Behind the front wall of a pocket drone sits a camera, and this ring frames its view and carries the cover glass. Measured on the lens axis from the wall's inner face, the ABS wall is 0.95 mm thick and leans back by 0.6 degrees, with a 6.4 mm round opening. The camera's front face lies 1.2 mm inside. Its view starts 1.4 mm across, 1.6 mm inside, and opens at 70 degrees. The glass is 5.4 mm across and 0.3 mm thick, and should be protected from scratches when the drone lies in a pocket. The ring goes in from inside the wall. Production is 50,000 a year.

Because it goes in from behind, the ring gets a flange of 8.4 mm that cannot pass the 6.4 mm opening. The flange is 0.9 mm thick and leaves about 0.2 mm to the camera. ABS lets me fix it to the wall with solvent cement, and it is injection moulded.

The body is 6.2 mm across, 0.1 mm clear all round. Its face stops at 0.8 mm, which with the wall's lean is about 0.2 mm below the wall's outer face, and the glass lies flush in a seat there. A flat surface then touches the wall before the glass.

The eye is 3 mm across at the back. At that depth the view is about 2.3 mm wide, so it passes freely. After a land of 0.2 mm the eye opens at the same 70 degrees up to the glass seat, so the ring stays out of the picture.

The model, in CadQuery:

```python
"""Lens bezel."""

import math
import cadquery as cq

WALL = 0.95
PANEL_GAP = 0.1
BEZEL_D = 6.2
EYE_D = 3
BEZEL_SUNK = 0.15
BEZEL_FLANGE_D, BEZEL_FLANGE_T, WINDOW_D, WINDOW_T = 8.4, 0.9, 5.4, 0.3
BEZEL_FACE, FIELD_OF_VIEW = WALL - BEZEL_SUNK, 70


def lean(height, angle):
    return height * math.tan(math.radians(angle))


def make_lens_bezel():
    seat, eye, ledge, land = WINDOW_D / 2 + PANEL_GAP, EYE_D / 2, BEZEL_FACE - WINDOW_T, 0.2 - BEZEL_FLANGE_T
    return (
        cq.Workplane("XZ")
        .polyline([
            (eye, -BEZEL_FLANGE_T),
            (BEZEL_FLANGE_D / 2, -BEZEL_FLANGE_T),
            (BEZEL_FLANGE_D / 2, 0),
            (BEZEL_D / 2, 0),
            (BEZEL_D / 2, BEZEL_FACE),
            (seat, BEZEL_FACE),
            (seat, ledge),
            (eye + lean(ledge - land, FIELD_OF_VIEW / 2), ledge),
            (eye, land),
        ])
        .close()
        .revolve(360, (0, 0, 0), (0, 1, 0))
    )


result = make_lens_bezel()
```
